This is the live metal inside a power socket on the lid of an electrophoresis cell. Each lid has two, so 2,000 are needed a year.

- **Pin:** a 4 mm banana pin with four sprung leaves enters from below, by 7.5 mm when the lid is down. Its leaves need a smooth 4 mm bore. The pin arrives through a 5 mm throat in the socket's plastic.
- **Lead:** a stranded copper core of 0.75 mm² is soldered into the opposite end, on the same axis.
- **Body:** soft PVC is then moulded round the contact and the lead's end. The mould's steel must close on the contact. Room within the body is 8 mm in diameter and 32 mm long.
- **Load:** pulling the lid off drags each contact with about 7 N. The worst pull by hand is 100 N along the axis.
- **Duty:** 300 V and 60 W, in damp air over salt buffer, at 4 to 55 °C.

Everything here lies on one axis: a bore for the pin, a cup for the lead and a grip for the plastic. That makes it a lathe part, 6 mm in diameter and 28 mm long. Nothing on it is bent or riveted, so free-cutting C360 brass will do. Nickel plating keeps it from tarnishing in the damp. The current is only 60 / 300 = 0.2 A.

The bore is 4 mm and 19 mm deep, with 1 mm of wall. Its mouth opens to 5 mm, level with the plastic throat, so the pin meets no ledge.

The solder cup at the other end is 1.6 mm wide and 4 mm deep, which leaves room for solder round the strands.

A groove 2 mm wide and 0.5 mm deep locks the contact in the PVC. It lies between bore and cup, where the metal is solid. A 100 N pull presses on its shoulder with 100 / (π / 4 × (6² − 5²)) = 12 MPa, which is still to be tested in soft PVC. The outside is otherwise a plain cylinder, which the PVC covers from end to end. So the mould closes on the mouth: the 5 mm core pin that shapes the throat seats on the mouth's 45° cone and keeps the PVC out of the bore.

CAD program (FreeCAD, mm):

```python
"""Socket contact."""

import FreeCAD as App
import Part
from FreeCAD import Vector

BANANA_D = 4
CONTACT_D, CONTACT_L, CONTACT_BORE, CUP_D, CUP_L = 6, 28, 19, 1.6, 4
PILOT_D, PILOT_L = 3.8, CONTACT_BORE + 0.6
KEY_AT = 4
KEY_W = 2
KEY_DEPTH = 0.5


def turned(profile):
    """A solid about z, from its outline as (radius, z)."""
    outline = [(0, profile[0][1]), *profile, (0, profile[-1][1])]
    points = [Vector(r, 0, z) for r, z in outline]
    face = Part.Face(Part.makePolygon(points + points[:1]))
    return face.revolve(Vector(0, 0, 0), Vector(0, 0, 1), 360)


def keyed(diameter, start):
    """The outline of a groove that locks a contact in its moulding."""
    r = diameter / 2
    return [(r, start), (r - KEY_DEPTH, start), (r - KEY_DEPTH, start + KEY_W), (r, start + KEY_W)]


contact = turned([(CONTACT_D / 2, 0), *keyed(CONTACT_D, CONTACT_L - KEY_AT - KEY_W), (CONTACT_D / 2, CONTACT_L)])
bore = turned([(BANANA_D / 2 + 0.5, 0), (BANANA_D / 2, 0.5), (BANANA_D / 2, CONTACT_BORE), (PILOT_D / 2, CONTACT_BORE), (PILOT_D / 2, PILOT_L)])
cup = Part.makeCylinder(CUP_D / 2, CUP_L, Vector(0, 0, CONTACT_L - CUP_L))

result = contact.cut(bore).cut(cup)
Part.show(result)
```
